The reclining back of a child's seat has a folded steel spine, a channel 50 mm wide and 35 mm deep with 3 mm flanges, and a gas spring must push on it below the flanges' edges. From the hip pivot, with u along the spine and v square to it, those edges lie at v −16; the spring's 10 mm pin passes at u 36, v −25, and a second setting, meanwhile used by an M6 tie screw, at u 73, v −32. The spring loads the two flanges together with 6 kN, the shop's press brake cannot fold a square-cornered channel deeper than it is wide, and each of 250 spines a year needs one such support on either flange.

Flanges long enough to surround both holes would make the channel about 63 mm deep on a width of 50 mm, beyond the brake. I therefore cut separate ears and weld them edge to edge under the flanges.

Each is 3 mm thick, so it lies flush with its flange. A 12 mm radius round each hole leaves 7 mm of metal beside the pin. A strip 5 mm deep joins the two lobes, so one piece and one 61 mm seam serve both settings. Half the load, 3 kN, bears on the 10 mm hole with 100 MPa, which S355 carries easily.

The outline is laser cut. The 10 mm seats are reamed in line through both ears after welding, since weld shrinkage would otherwise bind the pin. The second hole is 6.6 mm, for the tie screw.

CAD program (CadQuery, mm):

```python
"""Spine ear."""

import cadquery as cq

SHEET = 3
CLEAR = {3: 3.4, 4: 4.5, 5: 5.5, 6: 6.6, 8: 8.4, 12: 13}
SMALL_PIN_D = 10
GAS_EAR = (36, -25)
SPARE_EAR = (73, -32)
EAR_R = 12
SPINE_BOTTOM = -16

# Takes the gas spring's head; welded on, as the brake can't fold so deep a flange
first, last, strip_v = GAS_EAR[0], SPARE_EAR[0], SPINE_BOTTOM - 5
ears = (
    cq.Workplane("XY")
    .moveTo(first - EAR_R, SPINE_BOTTOM)
    .lineTo(first - EAR_R, GAS_EAR[1])
    .threePointArc((first, GAS_EAR[1] - EAR_R), (first + EAR_R, GAS_EAR[1]))
    .tangentArcPoint((first + EAR_R + 4, strip_v), relative=False)
    .lineTo(last - EAR_R - 4, strip_v)
    .tangentArcPoint((last - EAR_R, strip_v - 4), relative=False)
    .lineTo(last - EAR_R, SPARE_EAR[1])
    .threePointArc((last, SPARE_EAR[1] - EAR_R), (last + EAR_R, SPARE_EAR[1]))
    .lineTo(last + EAR_R, SPINE_BOTTOM)
    .close()
    .extrude(SHEET)
    .faces(">Z")
    .workplane(origin=(0, 0, 0))
    .pushPoints([GAS_EAR])
    .hole(SMALL_PIN_D)
    .faces(">Z")
    .workplane(origin=(0, 0, 0))
    .pushPoints([SPARE_EAR])
    .hole(CLEAR[6])
)

result = ears
```
